Customers will take this part off themselves to change a propeller. It caps a drone's rotor hub and keeps two blades on their pins.

Take the plane 0.1 mm above the blade roots as zero. The lower hub plate sends up two pins, 2.4 mm across, 6 mm either side of the axis, to +0.6 mm. Its central pillar, 5.2 mm across, ends at −0.4. Inside that, the gear's boss ends at −0.9 with a pilot for one tapping screw, 1.4 × 5 mm, head 2.7 mm across and 1.16 high; give it at least 3.5 mm of thread. The head shouldn't stand proud: on the folded drone the front hubs are the top, and over the rear ones the body's underside lies at +2.4. Each blade pulls outward with 9 N at 7,700 rpm, shared with the lower plate, and the rotor lifts 0.5 N. 800,000 a year.

The plate is nylon 6, moulded, 19.5 × 7.4 × 1.6 mm with rounded ends. Its top, at +1.6, leaves 0.8 mm under the body when the rear arms are folded. Blind sockets of 2.44 mm, 0.7 deep, take the pins, so the pins are held at both ends and the top stays closed.

A low boss under the middle, 5.1 mm across and 0.4 high, lands on the pillar. The screw then clamps plate to pillar, and the blades keep their 0.1 mm. The head sits in a recess 3.0 mm across and 1.2 deep, just below the surface. Without the boss only 0.4 mm would be left under the head; with it there is 0.8 mm. The screw then has 5 − 0.4 − 0.9 = 3.7 mm in the gear's boss.

The upper edges are chamfered by 0.6 mm, with a bevel along each side and a shallow groove on top. Everything draws straight out of the mould.

The model, in FreeCAD:

```python
"""Upper hub plate. Its underside is drawn at z = 0, the brief's zero; ROOT_Z, UPPER_PLATE_Z, PILLAR_TOP and HUB_SCREW_Z count from a plane 6.3 mm lower."""

from math import radians, tan
import FreeCAD as App
import Part
from FreeCAD import Vector

DRAFT = 0.7
PLAY = 0.1  # a side, between mouldings that move
SMALL_FREE = 1.6
SMALL_HEAD = 2.7
HUB_L, HUB_W, PILLAR_D = 19.5, 7.4, 5.2
PIN_X, PIN_D = 6, 2.4
ROOT_Z = 3.8
BLADE_ROOT_H = 2.4
UPPER_PLATE_T = 1.6
UPPER_PLATE_Z = ROOT_Z + BLADE_ROOT_H + PLAY
PILLAR_TOP, HUB_SCREW_Z = UPPER_PLATE_Z - 0.4, UPPER_PLATE_Z + UPPER_PLATE_T - 1.2  # the screw's head lies flush


def along(section, x0, x1):
    """A cross-section (y, z), extruded from x0 to x1."""
    points = [Vector(x0, y, z) for y, z in section]
    return Part.Face(Part.makePolygon(points + points[:1])).extrude(Vector(x1 - x0, 0, 0))


def slot(length, width, z, h):
    """A round-ended slot along x, length overall, from z up by h."""
    x, r = (length - width) / 2, width / 2
    edges = [
        Part.LineSegment(Vector(-x, -r, z), Vector(x, -r, z)).toShape(),
        Part.Arc(Vector(x, -r, z), Vector(x + r, 0, z), Vector(x, r, z)).toShape(),
        Part.LineSegment(Vector(x, r, z), Vector(-x, r, z)).toShape(),
        Part.Arc(Vector(-x, r, z), Vector(-x - r, 0, z), Vector(-x, -r, z)).toShape(),
    ]
    return Part.Face(Part.Wire(edges)).extrude(Vector(0, 0, h))


plate = Part.makeBox(HUB_L, HUB_W, UPPER_PLATE_T, Vector(-HUB_L / 2, -HUB_W / 2, 0))
plate = plate.makeFillet(3, [e for e in plate.Edges if e.BoundBox.ZLength > UPPER_PLATE_T / 2])
plate = plate.makeChamfer(0.6, [e for e in plate.Edges if abs(e.CenterOfMass.z - UPPER_PLATE_T) < 1e-4])

for side in (-1, 1):  # a bevel along the middle of each side
    plate = plate.cut(along([(side * (HUB_W / 2 - 1.5), UPPER_PLATE_T), (side * (HUB_W / 2 + 0.3), 0.6), (side * (HUB_W / 2 + 0.3), UPPER_PLATE_T)], -5.3, 5.3))

plate = plate.cut(slot(HUB_L - 4, 1.4, UPPER_PLATE_T - 0.2, 1))

# bears on the pillar
peg_r, peg_h = (PILLAR_D - 0.1) / 2, UPPER_PLATE_Z - PILLAR_TOP
peg = Part.makeCone(peg_r, peg_r - peg_h * tan(radians(DRAFT)), peg_h, Vector(0, 0, 0), Vector(0, 0, -1))
plate = plate.fuse(peg).removeSplitter()

plate = plate.cut(Part.makeCylinder(SMALL_FREE / 2, UPPER_PLATE_T + 2, Vector(0, 0, -1)))
plate = plate.cut(Part.makeCylinder(SMALL_HEAD / 2 + 0.15, 2, Vector(0, 0, HUB_SCREW_Z - UPPER_PLATE_Z)))

for x in (-PIN_X, PIN_X):
    plate = plate.cut(Part.makeCylinder(PIN_D / 2 + 0.02, 1.7, Vector(x, 0, -1)))

result = plate.removeSplitter()
Part.show(result)
```
